This part holds a servo motor's stator core, carries away its heat, and keeps the two end shields in line. Take the front joint face as z = 0; the rear one is at z = 105. y is up.

The core is a steel stack 105 long, 170.25 to 170.37 in diameter, between the joint faces. It must not turn under 110 N m with everything at 100 °C, nor slip forward. Winding ends reach radius 76.

Each shield has a 178 H7 socket, 6.5 deep, to be entered and sealed with a 175 x 2 O-ring, and a 5.3 mm hole at (-40, 87) for a 5 x 12 dowel. Four M10 screws pass at (53, 84) and its quarter turns, pulling up to 21 kN each. The shields are 191 across flats 124 wide.

M12 flange screws at radius 107.5, on the diagonals, are driven past the outside; their heads are 18 across. Splashing water, -15 °C at the coldest. 8,000 a year.

The section is the same from end to end, so I extrude it in 6063-T6, which also conducts heat well, and saw it to length.

The bore is 170 H7, so the core is 0.21 to 0.37 tight. At 100 °C aluminium gains 0.16 on steel, and the 0.05 left still grips several times the 110 N m. Heated to 150 °C for assembly, the housing grows 0.5 and drops over. A 162 mm lip at the front stops the core.

Corner recesses go down to radius 94.5, 4 mm clear of the M12 heads, and leave 9.5 mm of wall. The horns beside them are hollow: 13 mm rounds with a narrower tail toward the middle of the flat. Four of them pass the M10 screws. One hollow has no tail, as the dowel sits there.

Each end has a 177.98 spigot, 6 long. Its groove squeezes the O-ring from 2 to 1.5 mm. The shrink swells the outside, so spigots and dowel holes are finished after it.

The part in build123d (millimetres):

```python
"""Stator housing."""

import math
from build123d import *

FLANGE = 192
FLANGE_CORNER_D = 242
BODY = 191
FLAT = 124
RECESS_R = 94.5  # from the axis to the floor of a recess
HORN_ROUND, RECESS_ROUND = 4.5, 6
HOUSING_L = 105
LEAD_IN = 0.5
SEAM = 0.5
HORN = (53, 84)
HORN_CORE_D = 13
HORN_TAIL, HORN_TAIL_D = (37, 88.5), 5.6
QUARTERS = (0, 90, 180, 270)
DOWEL, DOWEL_PLACE = (5, 12), (-40, 87)  # clocks the joint at each end
DOWEL_DEPTH = 7.5
SPIGOT_D, SPIGOT_L, SPIGOT_PLAY = 178, 6, 0.08
HOUSING_PLAY = 0.02  # H7/h7 on the housing's two, which line up the bearings and keep the shaft square to the flange
SPIGOT_RING = (175, 2)
SPIGOT_GROOVE_W, SPIGOT_LAND = 2.65, 1.5
CORE_D = 170
CORE_STOP_D = 162
TIGHT = 0.02


def turned(point, degrees):
    c, s = math.cos(math.radians(degrees)), math.sin(math.radians(degrees))
    return (point[0] * c - point[1] * s, point[0] * s + point[1] * c)


TIE_PLACES = [turned(HORN, a) for a in QUARTERS]
COVER_PLACES = [turned((-HORN[0], HORN[1]), a) for a in QUARTERS]
BASE = (Align.CENTER, Align.CENTER, Align.MIN)


def outline(points, plane=Plane.XY):
    """A polygon whose corners are rounded where a point has a third number."""
    with BuildSketch() as flat:
        Polygon(*[p[:2] for p in points], align=None)
        for x, y, radius in (p for p in points if len(p) == 3):
            fillet(flat.vertices().sort_by_distance((x, y, 0))[0], radius)
    face = flat.face()
    return plane * (face if face.normal_at().Z > 0 else -face)


def section(profile):
    return outline(profile, Plane.XZ)


def bore_section(profile):
    """The room between a profile and the axis."""
    return section([(0, profile[0][1]), *profile, (0, profile[-1][1])])


def body_points(inset=0):
    half, horn = BODY / 2 - inset, FLAT / 2 - inset
    floor = (RECESS_R - inset) * math.sqrt(2) - horn
    outer, inner = HORN_ROUND - inset, RECESS_ROUND + inset
    quarter = [(half, horn, outer), (floor, horn, inner), (horn, floor, inner), (horn, half, outer)]
    return [(*turned(p, a), p[2]) for a in QUARTERS for p in quarter]


def horn_core(place, tail=True):
    """The hollow in a horn: a round, drawn out toward the middle of its flat."""
    order = 1 if abs(place[0]) < abs(place[1]) else -1
    end = [math.copysign(t, p) for t, p in zip(HORN_TAIL[::order], place)]
    big, small = HORN_CORE_D / 2, HORN_TAIL_D / 2
    heading = math.degrees(math.atan2(end[1] - place[1], end[0] - place[0]))
    spread = math.degrees(math.acos((big - small) / math.dist(place, end)))
    rim = lambda centre, r, a: Vector(*centre) + Vector(*turned((r, 0), heading + a))
    with BuildSketch() as core:
        if tail:
            with BuildLine():
                ThreePointArc(rim(end, small, -spread), rim(end, small, 0), rim(end, small, spread))
                Line(rim(end, small, spread), rim(place, big, spread))
                ThreePointArc(rim(place, big, spread), rim(place, big, 180), rim(place, big, -spread))
                Line(rim(place, big, -spread), rim(end, small, -spread))
            make_face()
        else:
            with Locations(place):
                Circle(big)
    return core.face()


def drilled(d, depth):
    """A blind hole down from z = 0, with the drill's point."""
    with BuildPart() as hole:
        revolve(section([(0, 1), (d / 2, 1), (d / 2, -depth), (0, -depth - 0.3 * d)]), Axis.Z)
    return hole.part


def reamed(d, depth):
    with BuildPart() as hole:
        add(drilled(round(d - 0.2, 1), depth + 0.6))
        with Locations((0, 0, -depth)):
            Cylinder(d / 2, depth + 1, align=BASE)
    return hole.part


def facing_rear(places, z):
    return [Location((x, y, z)) for x, y in places]


def facing_front(places, z):
    return [Location((x, y, z), (180, 0, 0)) for x, y in places]


def spigot_profile(z, way, play=SPIGOT_PLAY):
    """A spigot with its O-ring groove, from its tip to the face at z; way is 1 if it points rearward."""
    r, groove = (SPIGOT_D - play) / 2, SPIGOT_RING[0] / 2
    steps = [(r - LEAD_IN, SPIGOT_L), (r, SPIGOT_L - LEAD_IN), (r, SPIGOT_LAND + SPIGOT_GROOVE_W), (groove, SPIGOT_LAND + SPIGOT_GROOVE_W), (groove, SPIGOT_LAND), (r, SPIGOT_LAND), (r, 0)]
    return [(radius, z + way * out) for radius, out in steps]


def spigot_waste(z, way):
    """What the lathe takes off round a spigot of the housing."""
    far, beyond = FLANGE_CORNER_D / 2, z + way * (SPIGOT_L + 2)
    return section([(0, z + way * SPIGOT_L), *spigot_profile(z, way, HOUSING_PLAY), (far, z), (far, beyond), (0, beyond)])


def seam_waste(inset, z, way):
    """What the chamfer mill takes off the body's outline at the joint face z; way is 1 if the piece lies behind it."""
    with BuildPart() as waste:
        with Locations((0, 0, z + way * 2 * SEAM)):
            Cylinder(FLANGE, 4 * SEAM)
        loft([outline(body_points(inset + SEAM - deep), Plane.XY.offset(z + way * deep)) for deep in (-SEAM, 5 * SEAM)], ruled=True, mode=Mode.SUBTRACT)
    return waste.part


HOUSING_BORE = [(CORE_D / 2 + LEAD_IN, HOUSING_L + SPIGOT_L), (CORE_D / 2, HOUSING_L + SPIGOT_L - 2 * LEAD_IN), (CORE_D / 2, 0), (CORE_STOP_D / 2, 0)]


def housing_section():
    with BuildSketch() as profile:
        add(outline(body_points()))
        Circle(CORE_STOP_D / 2, mode=Mode.SUBTRACT)
        for place in TIE_PLACES + COVER_PLACES:
            add(horn_core(place, tail=place != COVER_PLACES[0]), mode=Mode.SUBTRACT)
    return profile.face()


with BuildPart() as housing:
    extrude(housing_section().moved(Pos(Z=-SPIGOT_L)), HOUSING_L + 2 * SPIGOT_L, dir=(0, 0, 1))
    revolve(spigot_waste(0, -1), Axis.Z, mode=Mode.SUBTRACT)
    revolve(spigot_waste(HOUSING_L, 1), Axis.Z, mode=Mode.SUBTRACT)
    revolve(bore_section(HOUSING_BORE[:-1]), Axis.Z, mode=Mode.SUBTRACT)
    add([seam_waste(0, 0, 1), seam_waste(0, HOUSING_L, -1)], mode=Mode.SUBTRACT)
    with Locations(*facing_front([DOWEL_PLACE], 0), *facing_rear([DOWEL_PLACE], HOUSING_L)):
        add(reamed(DOWEL[0] - TIGHT, DOWEL_DEPTH), mode=Mode.SUBTRACT)

result = housing.part
```
